- Carries one drive across a robot's wrist, from a bevel gear on one side to a belt pulley on the other.
- Zero is where the bevel axes cross; plus is toward the belt.
- Bevel gear: 12 mm bore, from −59 to −33 mm, with a 1 mm shim behind it.
- Bearings 12 × 28 × 8 mm: −68 to −60 mm, and 89 to 97 mm.
- From 13 to 88.5 mm it runs inside another shaft, whose bore is 13 mm. A 12 mm lip seal sits at 13 to 16 mm.
- Pulley: 12 mm bore, from 97 to 119 mm, kept on by a disc over its end. The belt pulls with 600 N at 111 mm.
- Both hubs take 4 mm keys.
- 11 Nm at peak, 4,300 rpm.
- It is inserted from the gear's side, through the seal.
- Oil at the gear, dry at the belt. 1,000 a year.

Inserting it through the seal means that nothing past 13 mm may be thicker than the 12 mm seal track. The one collar, 15 mm across, therefore lies between −33 and 11 mm. The gear is pressed against it from the short end, and it stops 2 mm short of the outer shaft.

The long end finishes in a 20° cone that opens the seal's lip. The pulley's key seat, from 103 to 115 mm, follows it through the seal, and its edges can cut the lip. The shaft therefore goes in with a thin plastic sleeve, at most 0.2 mm thick, over its long end; this passes the 13 mm bore and is then drawn off at the belt's side. The seats are 12.01 mm, tight in the bearings. The seal's track is hardened and ground.

At the outer bearing, 600 N acting 18 mm further out bends the shaft with 10.7 Nm, which is 63 MPa in 12 mm. At the pulley's key seat, counted as a 9.5 mm round with a 5 mm hole, 11 Nm gives about 70 MPa. Turned 42CrMo4 bears both.

An M5 thread in the long end holds the pulley's disc. The shaft stops at 118.5 mm, 0.5 mm inside the pulley, so the screw clamps the pulley and not the shaft.

CAD program (CadQuery, mm):

```python
"""Cross shaft."""

import math
import cadquery as cq

TIGHT = 0.01
SEAL_LEAD = 20
KEY_TIGHT = 0.02  # a key seat is P9
PITCH = {3: 0.5, 4: 0.7, 5: 0.8, 6: 1, 8: 1.25, 10: 1.5, 12: 1.75, 16: 2, 20: 2.5}
DRILL_POINT = 140
KEY = 4
KEY_LENGTH = 12
KEY_DEPTH = 2.5
BEARINGS = {"6001": (12, 28, 8)}  # bore, outside, width
PULLEY_W = 18
PULLEY_LIP = 1.5
SHIM = 1
SHAFT_D = 12
SHAFT_COLLAR = 15
SLEEVE_Y = (13, 88.5)
OUTER_PULLEY_Y = 101
BIG_FRONT = 33
BIG_BACK = 60

END_BOLT_SIZE = 5
END_BOLT_LENGTH = 10
END_BOLT_GRIP = PULLEY_LIP + 0.5


def seal_lead(d, z, way, drop=1):
    """The cone on a shaft's step at z that leads a seal's lip up to the diameter d, which lies toward `way`."""
    return [(d / 2 - drop, z), (d / 2, z + way * round(drop / math.tan(math.radians(SEAL_LEAD)), 1))][::way]


def key_seat(d, z, length=KEY_LENGTH):
    """A key seat on the +x side of a shaft along z."""
    return (
        cq.Workplane("YZ", origin=(d / 2 - KEY_DEPTH, 0, z))
        .slot2D(length - KEY_TIGHT, KEY - KEY_TIGHT, 90)
        .extrude(KEY)
    )


def turned(points):
    """A body of revolution about z through corners (r, z)."""
    return cq.Workplane("XZ").polyline(points).close().revolve(360, (0, 0), (0, 1))


PULLEY_KEY = OUTER_PULLEY_Y + 8
SHAFT_END = OUTER_PULLEY_Y + PULLEY_W - 0.5
COLLAR_END = SLEEVE_Y[0] - 2
SHAFT_START = -BIG_BACK - BEARINGS["6001"][2]
CHAMFER = 0.5

# Its gear is pressed against the collar from the short end; the long end passes the sleeve's seal.
r = (SHAFT_D + TIGHT) / 2
CROSS_LINE = [
    (r - CHAMFER, SHAFT_START),
    (r, SHAFT_START + CHAMFER),
    (r, -BIG_FRONT),
    (SHAFT_COLLAR / 2, -BIG_FRONT),
    (SHAFT_COLLAR / 2, COLLAR_END),
    (r, COLLAR_END),
    *seal_lead(SHAFT_D + TIGHT, SHAFT_END, -1),
]
CROSS_SEATS = [(SHAFT_D, -(BIG_FRONT + BIG_BACK - SHIM) / 2), (SHAFT_D, PULLEY_KEY)]

shaft = turned([*CROSS_LINE, (0, SHAFT_END), (0, SHAFT_START)])

for seat in CROSS_SEATS:
    shaft = shaft.cut(key_seat(*seat))

# pulley screw
pitch = PITCH[END_BOLT_SIZE]
thread_depth = END_BOLT_LENGTH - END_BOLT_GRIP + 2 * pitch
drill_d = round(END_BOLT_SIZE - pitch, 1)
drill_depth = thread_depth + 2 * pitch
tip = drill_d / 2 / math.tan(math.radians(DRILL_POINT / 2))
tapped_hole = turned([
    (0, -drill_depth - tip),
    (drill_d / 2, -drill_depth),
    (drill_d / 2, -thread_depth),
    (END_BOLT_SIZE / 2, -thread_depth),
    (END_BOLT_SIZE / 2, 0),
    (0, 0),
]).translate((0, 0, SHAFT_END))

result = shaft.cut(tapped_hole)
```
